I need the cross member that joins the two sides of a roller conveyor's frame. The sides are 60 mm square steel tubes whose inner faces stand 1,550 mm apart, and the member butts square on both.

The same piece is used low down as a tie, at the top of the legs, and under a steel deck that lies flat on it. Under the deck its top stands 34 mm above the side tubes, so there it also butts on the 150 x 60 mm rails that lie on them, with their inner faces flush. The deck is the worst case: 1 kN at mid-span, from the deck's own share and a pair of loaded fixtures. It should sag less than 2 mm there. Some also carry a small air cylinder on a plate at one side. Dry hall with flux dust. We use 700 a year.

The length is settled by the gap, 1,550 mm with square ends, so only the section is open. It needs flat sides for the deck and for the welded plate, which rules out round tube.

I take 60 x 60 x 3 square tube in S235, the same width as the sides, so the faces line up for welding, except under the deck. There each end crosses the seam between side tube and rail, and is welded to the flat of both. At mid-span the moment is 1,000 x 1,550 / 4 = 388 N m. On a section modulus of about 11,700 mm³ that is 33 MPa. The sag is about 1.1 mm with pinned ends, and less once welded.

It is sawn to length, welded in and painted with the frame. It has no holes, so one piece serves all the places and can be turned any way round.

The part in CadQuery (millimetres):

```python
"""Conveyor cross."""

import cadquery as cq

CONVEYOR_WIDE = 1610
FRAME_TUBE = 60
WALL = 3
LENGTH = CONVEYOR_WIDE - FRAME_TUBE
CORNER_RADIUS = 2 * WALL

outside = (
    cq.Workplane("XY")
    .rect(FRAME_TUBE, FRAME_TUBE)
    .extrude(LENGTH)
    .edges("|Z")
    .fillet(CORNER_RADIUS)
)
inside = (
    cq.Workplane("XY")
    .rect(FRAME_TUBE - 2 * WALL, FRAME_TUBE - 2 * WALL)
    .extrude(LENGTH)
    .edges("|Z")
    .fillet(CORNER_RADIUS - WALL)
)

result = outside.cut(inside)
```
